- Takes belt power into a lobe blower, turns one rotor and one timing gear.
- Datum: middle of the chamber, Z toward the gear end.
- Rotor: 40 mm bore, from Z = -80.8 to 80.9, key 12 x 8 x 140, stopped at its gear end.
- Gear end: 45 mm lip seal on the collar at about Z = 91; 0.5 mm shim and 35 mm bearing, 27 mm wide, from Z = 95; nut M35x1.5; gear on a 1:10 taper, 32.5 mm at Z = 133, key 8 x 7 x 14 with its middle at Z = 141, in line with the rotor's key; nut M30x1.5.
- Drive end: sleeve of 36 mm bore up to Z = -116.3, then a 35 mm roller bearing, 17 mm wide, held by a circlip; a 35 mm lip seal at about Z = -143.
- A service plate with a 28 mm hole bears on a shoulder at Z = -168.
- Belt pull 2,000 N at Z = -208; torque 82 N m; up to 2,500 rpm.
- 600 a year.

Everything slides on from the ends, so the diameters fall both ways from a 45 mm collar that stops the rotor. I use 42CrMo4, turned from bar with the seats ground between centres.

The pulley end is 24 mm. It passes the 28 mm hole with room for a 2 mm fillet at the shoulder. There the belt bends it with 2,000 x 40 = 80 N m, or 59 MPa, and torque adds 30 MPa of shear. The 8 x 7 x 50 key bears about 54 MPa in the pulley.

The circlip groove, 33 mm at its floor, sees 149 N m and 42 MPa. Its corners are sharp, so it has the least fatigue reserve.

A 39.95 mm pilot, 20 mm long, lets the rotor find its key before the 40.02 mm seat bites. The land under the outer seal is 34.9 mm, so the roller bearing's ring slides over it.

The model, in CadQuery:

```python
"""Drive shaft."""

import cadquery as cq

GEAR_Z = 49.5
HUB_PROUD = 2.5
GEAR_END_GAP = 0.12
DRIVE_END_GAP = 0.23
EDGE = 0.5
LENGTH = 162
HALF = LENGTH / 2
BEARING_D = 35
BEARING_WIDTH = 17
DOUBLE_ROW_WIDTH = 27  # clamped inside and out, it holds a rotor lengthwise within 0.04
OVERSIZE = 0.01  # of k5 journals
JOURNAL_D = BEARING_D + OVERSIZE
GEAR_BEARING_Z = 14
CLAMP_Z = GEAR_BEARING_Z + DOUBLE_ROW_WIDTH
LIP_LEAD = 1.5
INNER_SEAL = (45, 62)
CLIP, CLIP_GROOVE, SHIM = (33, 41, 1.5), 1.6, (35.1, 45, 0.5)
NUT_THREAD = 30
HUB_Z = GEAR_Z + HUB_PROUD
ROTOR_BORE, ROTOR_GRIP = 40, 0.02  # the rotor is pressed up to a collar, and a seal sleeve is pressed on behind it
PILOT_D, PILOT_LENGTH, INSET = 39.95, 20, 1  # the rotor slides onto its key before the fit bites
SLEEVE_BORE, SLEEVE_LENGTH = 36, 35.5
RING_Z = SLEEVE_LENGTH - DRIVE_END_GAP
CLIP_Z = RING_Z + BEARING_WIDTH
JOURNAL_END, LAND_D = 58, 34.9  # the roller bearing slides over the seal's land
TAPER, TAPER_Z, TAPER_END, TAPER_GRIP = 1 / 10, 51, 68.5, 0.04  # the locknut, at 130 N m, draws the gear 0.4 up its seat
GEAR_BORE, THREAD_END, UNDERCUT, UNDERCUT_DEPTH = 32.5, 82, 3, 1.15
DRIVE_D = 24
DRIVE_END = 154
END_ROUND = 2  # at the shoulder that the service plate bears on
STUB_D = 28
DRIVE_KEY, DRIVE_KEY_ANGLE = (8, 7, 50, 8, -208), -90  # DIN 6885
ROTOR_KEY, GEAR_KEY, KEY_GRIP = (12, 8, 140, 15, -7), (8, 7, 14, 12, 141), 0.03  # DIN 6885
PULLER_Z = 87


def stepped(start, *steps):
    """A profile as (radius, z), from the rotor outward: each step (diameter, end, lead) closes with a lead-in of 1 in 3."""
    points = []
    for (d, end, lead), (after, *_) in zip(steps, [*steps[1:], [0]]):
        points += [(d / 2, start), (d / 2, end - 3 * lead), (max(d / 2 - lead, after / 2), end)]
        start = end
    return list(dict.fromkeys(points))


def taper_point(z):
    return (GEAR_BORE + TAPER_GRIP - TAPER * (z - HUB_Z)) / 2, z


SHOULDER_Z, ROTOR_STOP, GEAR_JOURNAL_END = GEAR_BEARING_Z - SHIM[2], GEAR_END_GAP - LENGTH, CLAMP_Z - UNDERCUT
SEATS = [(ROTOR_BORE + ROTOR_GRIP, -INSET - PILOT_LENGTH, EDGE), (PILOT_D, -INSET, EDGE), (SLEEVE_BORE + ROTOR_GRIP, RING_Z - INSET, 2 * EDGE)]
DRIVE_HALF = stepped(ROTOR_STOP, *SEATS, (JOURNAL_D, JOURNAL_END, EDGE), (LAND_D, PULLER_Z, LIP_LEAD), (DRIVE_D, DRIVE_END, EDGE))
GEAR_HALF = stepped(-GEAR_END_GAP, (INNER_SEAL[0], SHOULDER_Z, EDGE)) + [
    (JOURNAL_D / 2, SHOULDER_Z), (JOURNAL_D / 2, GEAR_JOURNAL_END), (BEARING_D / 2, CLAMP_Z), (BEARING_D / 2, TAPER_Z - 1),
    taper_point(TAPER_Z), taper_point(TAPER_END), (NUT_THREAD / 2, TAPER_END), (NUT_THREAD / 2, THREAD_END - 1), (STUB_D / 2, THREAD_END)]
SHAFT_THREADS = [(NUT_THREAD, TAPER_END, THREAD_END), (BEARING_D, GEAR_JOURNAL_END, TAPER_Z)]


def make_key(key, angle=0, grip=0):
    """A key on the floor of its keyseat, on a shaft whose lobes lie along X."""
    return (
        cq.Workplane("YZ", origin=(key[3], 0, key[4]))
        .slot2D(key[2] - grip, key[0] - grip, 90)
        .extrude(key[1])
        .rotate((0, 0, 0), (0, 0, 1), angle)
    )


points = [(r, -HALF - z) for r, z in DRIVE_HALF[::-1]] + [(r, HALF + z) for r, z in GEAR_HALF]
grooves = [(d - 2 * UNDERCUT_DEPTH, UNDERCUT, HALF + z) for d, z, _ in SHAFT_THREADS]
grooves += [(CLIP[0], CLIP_GROOVE, -HALF - CLIP_Z - CLIP_GROOVE)]

part = (
    cq.Workplane("XZ")
    .polyline([(0, points[0][1]), *points, (0, points[-1][1])])
    .close()
    .revolve(360, (0, 0, 0), (0, 1, 0))
)

reach, shoulder = DRIVE_D / 2 + 1, -HALF - PULLER_Z
part = part.edges(
    cq.selectors.BoxSelector((-reach, -reach, shoulder - 0.1), (reach, reach, shoulder + 0.1), boundingbox=True)
).fillet(END_ROUND)

for d, width, z in grooves:
    part = part.cut(cq.Workplane("XY", origin=(0, 0, z)).circle(d).circle(d / 2).extrude(width))

for key, angle in ((ROTOR_KEY, 0), (GEAR_KEY, 0), (DRIVE_KEY, DRIVE_KEY_ANGLE)):
    part = part.cut(make_key(key, angle, KEY_GRIP))

result = part
```
